- One of four that share 18 paper-covered tap leads, at most 12 in any one, beside a transformer's coils, in oil, so that they neither touch nor swing in a short circuit.
- Datum: the core's middle plane (y = 0) and the underside of the lower clamp's top flange (z = 0).
- Fixing: M10 threads at y = 205 in that flange and in the upper clamp's bottom flange, whose upper face is at z = 1079. Both are 12 thick and reached from inside the clamps.
- Leads, just under 11 across, run along x at y = 370: six levels, 20 apart, from each of z = 93, 383 and 673 upward.
- Three of the four cleats also hold a 25 mm rod: one cleat has its own at z = 333, and two neighbours share one at 623.
- Coils reach y = 298; the tank's mouth is at 410.
- Force: about 40 N a lead.
- 800 a year.

Bare steel near 33 kV leads is out, so the cleat is densified wood: an insulator that soaks up oil, takes bolts and stays stiff over a metre. A flat C, 25 mm thick, can be routed from one board.

The back runs from y = 345 to 390. That clears the coils by at least 47 mm and the tank's mouth by 20 mm when the core is lowered. Two arms, 27 mm high, hook inside the clamps' flanges, and each takes an M10 bolt in an 11 mm hole. Radii of 20 mm ease the inner corners, where the C would crack first.

The arms are 1081 mm apart, 2 mm more than the distance over the two flanges. With a gap of just 1079 mm, the cleat wouldn't slide onto a welded frame that comes out a millimetre long. Pressboard shims at the bolts fill what play is left: 1 mm at each arm if the frame is true.

Eighteen 11 mm holes cover every level, with 9 mm of wood between neighbours. The leads are threaded through before their second end is crimped, so the holes stay closed and need no caps.

Every cleat has all these holes and both rod holes, though none uses them all. One part then serves all four places.

CAD program (build123d, mm):

```python
"""Lead cleat. A C whose arms reach into the clamps, with a hole for each tap lead.

Drawn flat: x here is the brief's y, and y here is the brief's z + 28, as it starts at the cleat's lower end.
"""

from build123d import *

CLEAR = {5: 5.5, 6: 6.6, 8: 9, 10: 11, 12: 14, 16: 18, 20: 22, 24: 26}
SKID_H = 140
FLOOR_T = 12
FLOOR_Z = SKID_H + FLOOR_T
FOOT = (160, 660, 20)
FOOT_PAD_GAP = 12
FOOT_Z = FLOOR_Z + FOOT_PAD_GAP
FOOT_TOP = FOOT_Z + FOOT[2]
CLAMP_T = 12
LOWER_CLAMP_H = 300
CLAMP_HOLE_Y = 205
PRESS_BLOCK = (60, 70, 40)
PRESS_BAR = (330, 70, 20)
PRESS_GAP = 16
SHOE_T = 12
PAPER = 0.5  # what its cover adds to a strip
HV_STRIP = (10, 3)
DISCS = 28
DISC_DUCT = 3.5
TAP_GAP = 20
DISC_H = HV_STRIP[0] + PAPER
DISC_PITCH = DISC_H + DISC_DUCT
HALF_COIL_H = DISCS * DISC_PITCH - DISC_DUCT
COIL_H = 2 * HALF_COIL_H + TAP_GAP
END_RING_T = 25
COIL_RING_T = 60
LOWER_CLAMP_TOP = FOOT_TOP + LOWER_CLAMP_H
LOWER_RING_Z = LOWER_CLAMP_TOP + PRESS_BLOCK[2]
COIL_Z = LOWER_RING_Z + COIL_RING_T + END_RING_T
COIL_TOP = COIL_Z + COIL_H
UPPER_RING_Z = COIL_TOP + END_RING_T
STACK_TOP = UPPER_RING_Z + COIL_RING_T
UPPER_CLAMP_Z = STACK_TOP + SHOE_T + PRESS_GAP + PRESS_BAR[2]
CLEAT_T = 25
CLEAT_IN = 182
CLEAT_OUT = 390
CLEAT_ARM = 28  # from a clamp's flange to the cleat's end
CLEAT_PLAY = 1  # between each arm and its flange, as welded frames vary; shims fill it
CLEAT_BACK = 45
CLEAT_Z, CLEAT_TOP = LOWER_CLAMP_TOP - CLAMP_T - CLEAT_ARM, UPPER_CLAMP_Z + CLAMP_T + CLEAT_ARM
LEAD_Y = 370
LEAD_HOLE = 11
LEAD_PITCH = 20
LEAD_DROP = 120
LEAD_ROD_D = 25
LEAD_ROD_ZS = (805, 1095)
DECK_ZS = (785, 1075, 1365)
LEAD_ZS = [[z - LEAD_DROP - k * LEAD_PITCH for k in range(6)] for z in DECK_ZS]
WAYS = {"+Z": ((1, 0, 0), (0, 0, 1)), "-Z": ((1, 0, 0), (0, 0, -1)), "-Y": ((1, 0, 0), (0, -1, 0)),
        "+Y": ((-1, 0, 0), (0, 1, 0)), "+X": ((0, 1, 0), (1, 0, 0)), "-X": ((0, -1, 0), (-1, 0, 0))}


def at(x=0, y=0, z=0, way="+Z", turn=0):
    """A place whose own z points that way; where that is level, its own y points up."""
    return Plane((x, y, z), *WAYS[way]).location * Rot(0, 0, turn)


def rounded_outline(points):
    """A polygon of (u, v) or (u, v, corner radius)."""
    with BuildSketch() as outline:
        with BuildLine():
            Polyline(*[p[:2] for p in points], close=True)
        make_face()
        for u, v, radius in [p for p in points if len(p) == 3]:
            fillet(outline.vertices().sort_by_distance((u, v, 0))[0], radius)
    return outline.sketch


def lead_hole_spots():
    return [(LEAD_Y, z - CLEAT_Z) for levels in LEAD_ZS for z in levels]


def lead_rod_spots():
    return [(LEAD_Y, z - CLEAT_Z) for z in LEAD_ROD_ZS]


def cleat(outline):
    with BuildPart() as part:
        extrude(outline, amount=CLEAT_T / 2, both=True)
        with Locations(at(CLAMP_HOLE_Y, way="+Y")):
            Hole(CLEAR[10] / 2)
    return part.part


h = CLEAT_TOP - CLEAT_Z
back = CLEAT_OUT - CLEAT_BACK
arm = CLEAT_ARM - CLEAT_PLAY
with BuildSketch() as outline:
    add(rounded_outline([(CLEAT_IN, 0), (CLEAT_OUT, 0), (CLEAT_OUT, h), (CLEAT_IN, h), (CLEAT_IN, h - arm),
                         (back, h - arm, 20), (back, arm, 20), (CLEAT_IN, arm)]))
    with Locations(*lead_hole_spots()):
        Circle(LEAD_HOLE / 2, mode=Mode.SUBTRACT)
    with Locations(*lead_rod_spots()):
        Circle(LEAD_ROD_D / 2, mode=Mode.SUBTRACT)

result = cleat(outline.sketch)
```
